Two sliding rods lock a cabinet door at top and bottom. Five equal guides hold them to the door's inside, and this is one of them. When the door is pushed or pulled outward, the guide must pass that force to the rod.

Interfaces, from the rod's axis and the door's inner face:
- The rod is 7 mm wide and 5 mm deep, with its middle 7 mm behind the face. It slides 14 mm lengthwise.
- An M5 stud, 10 mm long, stands on the door 14 mm beside the axis. Its weld collar is 6.5 mm across and 1 mm high. The stud takes a flange nut, 11.8 mm across.
- On the other side, a rubber seal may stand as close as 5.5 mm to the axis.
- The cabinet's frame is 17 mm behind the face.

Load: 100 N on one guide, away from the door. Air: dusty, -5 to 60 C. Quantity: 3000 a year.

The seal leaves only 5.5 mm beside the rod's axis, so the body is 10.8 mm wide and all the fastening lies on the other side. That leaves side walls of only 1.2 to 1.7 mm round the tunnel. Zinc die casting fills such walls, and 3000 a year can bear a die.

The tunnel is closed all round, because the rod is pulled away from the door. It is 20 mm long and narrows from 8.2 x 6.2 to about 7.4 x 5.4 mm, so that the slide which forms it can be drawn out.

The foot is 4 mm thick and reaches 8 mm beyond the stud, where it props itself on the door. At the stud's hole 9.6 mm of its width remains, which bends with 100 x 14 / (9.6 x 4² / 6) = 55 MPa.

The hole is 7 mm at the door, so the foot lies flat over the weld collar.

CAD program (build123d, mm):

```python
"""Rod guide. Carries the door seal's push from the door to the rod.

z = 0 is the door's outer face, so its inner face is z = -2; the rod's axis runs along y at x = 0, z = -9.
"""

from build123d import *

DOOR_T = 2
ROD_W = 7
ROD_T = 5
ROD_DEPTH = 9
GUIDE = (10.8, 20)
GUIDE_STUD = -14
GUIDE_BACK, GUIDE_FOOT, GUIDE_FOOT_L, GUIDE_HOLE, GUIDE_MOUTH = -14.5, 4, 19, 7, 1.2
PIN_DRAFT = 0.6
ROOT_R = 0.8
CUT = Mode.SUBTRACT
XY = Plane.XY
XZ = Plane.XZ


def prism(shape, start, end, plane=XY, mode=Mode.ADD, draft=0):
    """Extrudes a sketch between two heights over a plane; with draft it narrows toward the end."""
    way = plane.z_dir if end > start else -plane.z_dir
    faces = [f if f.normal_at().dot(way) > 0 else -f for f in (plane.offset(start) * shape).faces()]
    extrude(faces, amount=abs(end - start), dir=way, taper=draft, mode=mode)


def discs(d, points=((0, 0),)):
    with BuildSketch() as sketch:
        with Locations(*points):
            Circle(d / 2)
    return sketch.sketch


def oblongs(w, h, r=0, points=((0, 0),), angle=0):
    with BuildSketch() as sketch:
        with Locations(*points):
            RectangleRounded(w, h, r, rotation=angle) if r else Rectangle(w, h, rotation=angle)
    return sketch.sketch


def round_roots(part, *heights, r=ROOT_R):
    """Rounds the corners where walls, ribs and bosses rise from the floors at these heights."""
    roots = []
    for floor in part.faces().filter_by(XY):
        if min(abs(floor.center().Z - z) for z in heights) < 0.01:
            rising = {edge for face in part.faces() if (face.center() - floor.center()).dot(floor.normal_at()) > 0.01 for edge in face.edges()}
            roots += [edge for edge in floor.edges() if edge in rising]
    fillet(roots, r)


def guide_tunnel():
    return oblongs(ROD_W + GUIDE_MOUTH, ROD_T + GUIDE_MOUTH, ROOT_R, [(0, -ROD_DEPTH)])


(w, length), foot = GUIDE, -DOOR_T - GUIDE_FOOT
with BuildPart() as part:
    prism(oblongs(w, length, 1), -DOOR_T, GUIDE_BACK, draft=PIN_DRAFT)
    prism(oblongs(GUIDE_FOOT_L, length - 3, 2, [(GUIDE_STUD + 1.5, 0)]), -DOOR_T, foot, draft=PIN_DRAFT)
    round_roots(part, foot)
    prism(guide_tunnel(), length / 2, -length / 2, XZ, CUT, draft=2 * PIN_DRAFT)
    prism(discs(GUIDE_HOLE + 0.4, [(GUIDE_STUD, 0)]), foot, -DOOR_T, mode=CUT, draft=3)

result = part.part
```
